In a combination padlock, four sleeves are stacked on a 5 mm spindle, between faces 26.65 mm apart, and each links one number wheel to the lock's blocking rib. From the sleeve's foot upward, the wheel's ten teeth stand between 5.2 and 6.6 mm, with an 8.2 mm bore, slots 1.9 mm wide at the bore and 7.3 mm of radius behind them; the body's rib begins at 6.8 mm, with a single keyway 2.1 mm wide that reaches 7.25 mm from the axis. The sleeve must turn with its wheel at rest and when lifted by 3.1 mm, let go of it at 4.9 mm, drop back into any slot, and at a wrong digit stop a push of 150 N against the rib; the wheels repeat every 6.6 mm, the lock lives outdoors, and 400,000 sleeves are needed a year.

Four lengths of 6.6 mm make 26.4 mm and leave 0.25 mm of end float. Casting alone is not close enough for that, so the sleeve is a zinc die casting whose foot is faced to length.

It is 8 mm across, with a bore just over 5 mm that widens slightly toward the foot as draft. The single fin is 1.6 mm wide, 0.25 mm clear on each side of the keyway, and reaches 7 mm from the axis. It stands from 2.2 to 6.4 mm above the foot: at rest it overlaps the wheel's teeth by 1.2 mm, after 3.1 mm of lift by 1.3 mm, and at 4.9 mm it is 0.5 mm above them. Chamfers of 0.15 mm lead it up into the keyway and down into a slot.

At a wrong digit the fin's root takes 150 / (1.6 × 4.2) = 22 MPa in shear, which is little for zinc.

The part in FreeCAD (millimetres):

```python
"""Sleeve. Its top lies at z = 0."""

import math

import FreeCAD as App
import Part
from FreeCAD import Vector

DRAFT = 0.5
PITCH = 6.6
WHEEL_W = 4
SHIELD_H = 0.4
SLEEVE_D, FIN_L, FIN_W, LEAD, FIN_LEAD = 8, 6.2, 1.6, 0.25, 0.15  # FIN_L runs to the centre of the fin's round end
FIN_SUNK = 0.2
SHANK_D = 5
EASE = 0.3
FIT = 0.1
FIN_H = WHEEL_W + SHIELD_H
Z = Vector(0, 0, 1)


def turned(*profile, angle=360):
    """A round solid about z, from its (radius, z) corners."""
    corners = [(0, profile[0][1]), *profile, (0, profile[-1][1]), (0, profile[0][1])]
    wire = Part.makePolygon([Vector(x, 0, z) for x, z in corners])
    return Part.Face(wire).revolve(Vector(0, 0, 0), Z, angle)


r, end, bore = SLEEVE_D / 2, (SLEEVE_D - FIT) / 2, SHANK_D / 2 + FIT

# the fin, as (half width, z) corners
wide = FIN_W / 2
narrow = wide - (FIN_H - FIN_SUNK - 2 * FIN_LEAD) * math.tan(math.radians(DRAFT))
low, high = (wide, FIN_LEAD - FIN_H), (narrow, -FIN_SUNK - FIN_LEAD)
top = (narrow - FIN_LEAD, -FIN_SUNK)  # leads the fin up into the keyway
bottom = (wide - FIN_LEAD, -FIN_H)  # and down into the wheel
half = [bottom, low, high, top]

section = [Vector(0, y, z) for y, z in half] + [Vector(0, -y, z) for y, z in reversed(half)]
fin = Part.Face(Part.makePolygon(section + section[:1])).extrude(Vector(FIN_L, 0, 0))
round_end = turned(*half, angle=180).rotated(Vector(0, 0, 0), Z, -90).translated(Vector(FIN_L, 0, 0))

result = (
    turned((end - LEAD, -PITCH), (end, LEAD - PITCH), (r, FIN_LEAD - FIN_H), (end, -LEAD), (end - LEAD, 0))
    .fuse(fin.fuse(round_end).removeSplitter())
    .cut(turned((bore + FIT + EASE, -PITCH), (bore + FIT, EASE - PITCH), (bore, 0)))
    .removeSplitter()
)
Part.show(result)
```
